Two of these posts hold up the front of a quadcopter's cage and carry the pivot of its camera. Use the centre of the foot as datum, y rearward, z up.

- Below: an M3 screw comes up on the axis and reaches 6 mm in.
- Above: the top plate's underside falls 15° rearward. Its M3 screw enters square to it at y = 4.2, z = 42.7 and reaches 4 mm in.
- Inboard: a flat 2 mm cheek stands 2.5 mm from the screws' plane. There is 8 mm of room outboard of it.
- Camera pivot: an M2 × 10 screw, head 4 mm, with a 5 mm wave washer 0.5 mm thick, crosses at z = 27. It passes post and cheek and needs 3 mm of thread in the camera behind.

A push on the lens can put 115 N on the pivot. Left and right posts should be the same piece. Make 2,000 a year.

Both ends need sound M3 threads in a slim piece, so I mill it from 6061 aluminium, 6.5 mm wide and 5 mm thick.

It stands upright to the pivot, then leans 15° so that its end meets the top plate squarely. The foot is tapped 7 mm deep and the head 5 mm, each 1 mm more than its screw needs.

At full thickness the pivot screw would find only 2.5 mm of thread. Sinking its washer 1.5 mm gives it the full 3 mm. The sink is cut in both faces, so one form fits left and right.

Between the tapped ends both faces are relieved by 1 mm, leaving a 3 mm web. A 9 mm boss keeps full thickness round the pivot. If the post alone took the 115 N, the web just below the boss would see about 950 / (3 × 6.5² / 6) = 45 MPa, well under yield.

The part in CadQuery (millimetres):

```python
"""Front post. It lies flat with the centre of its foot at the origin: x runs rearward (the brief's y), y up (the brief's z) and z across the thickness."""

import math
import cadquery as cq

TOP_T = 2
M2_CLEAR = 2.2
M3_CORE = 2.5
ROOF_Z, ROOF_SLOPE = 39.2, 15
POST_T, POST_W, POST_Y, POST_BOSS_D, POST_CHAMFER = 5, 6.5, 25, 9, 0.7
PIVOT_Z = 27
PIVOT_SINK_D = 5.5
PIVOT_SINK = 1.5
RELIEF_DEPTH = 1
RELIEF_FROM = 9
FRONT_RELIEF_TO = 36
FOOT_DRILL, FOOT_TAP, HEAD_DRILL, HEAD_TAP = 8, 7, 6, 5
SIN, COS = math.sin(math.radians(ROOF_SLOPE)), math.cos(math.radians(ROOF_SLOPE))


def roof_point(s, n):
    """(y, z) of a point s along the top plate and n above its upper face; here y counts from the craft's middle, 25 mm behind the foot."""
    return s * COS + n * SIN, ROOF_Z - s * SIN + n * COS


def roof_s(y, z):
    return y * COS - (z - ROOF_Z) * SIN


def post_head(y, knee):
    """Middle of a post's sloping top, with the post standing on the origin."""
    top_y, top_z = roof_point(roof_s(y, knee), -TOP_T)
    return top_y - y, top_z


def post_blank(y, knee):
    """Upright to the knee, then square to the top plate."""
    (top_x, top_y), half = post_head(y, knee), POST_W / 2
    mitre = half * math.tan(math.radians(ROOF_SLOPE / 2))
    return (
        cq.Workplane("XY")
        .polyline([(half, 0), (half, knee - mitre), (top_x + half * COS, top_y - half * SIN),
                   (top_x - half * COS, top_y + half * SIN), (-half, knee + mitre), (-half, 0)])
        .close()
        .extrude(POST_T / 2, both=True)
        .edges("|Z")
        .edges(cq.selectors.BoxSelector((-POST_W, knee - 1, -1), (POST_W, knee + 1, 1)))
        .fillet(12)
    )


y = -POST_Y
knee = PIVOT_Z
relief_to = FRONT_RELIEF_TO

top_x, top_y = post_head(y, knee)
piece = (
    post_blank(y, knee)
    .faces("|Z")
    .edges()
    .filter(lambda e: abs(e.tangentAt(0.5).y) > 0.5)
    .chamfer(POST_CHAMFER)
)

relief = (
    cq.Workplane("YZ")
    .polyline([(RELIEF_FROM, POST_T / 2), (RELIEF_FROM + RELIEF_DEPTH, POST_T / 2 - RELIEF_DEPTH),
               (relief_to - RELIEF_DEPTH, POST_T / 2 - RELIEF_DEPTH), (relief_to, POST_T / 2)])
    .close()
    .extrude(2 * POST_W, both=True)
)
piece = piece.cut(relief).cut(relief.mirror("XY"))

pivot = cq.Workplane("XY", origin=(0, knee, 0))
piece = piece.union(pivot.circle(POST_BOSS_D / 2).extrude(POST_T / 2, both=True))
piece = piece.cut(pivot.circle(M2_CLEAR / 2).extrude(POST_T, both=True))
for z in (POST_T / 2 - PIVOT_SINK, -POST_T / 2):
    piece = piece.cut(pivot.workplane(offset=z).circle(PIVOT_SINK_D / 2).extrude(PIVOT_SINK))

for origin, way, drill, tap in (((0, 0, 0), (0, 1, 0), FOOT_DRILL, FOOT_TAP), ((top_x, top_y, 0), (-SIN, -COS, 0), HEAD_DRILL, HEAD_TAP)):
    end = cq.Workplane(cq.Plane(origin, (0, 0, 1), way))
    piece = piece.cut(end.circle(M3_CORE / 2).extrude(drill))
    piece = piece.cut(end.circle(3 / 2).extrude(tap))

result = piece
```
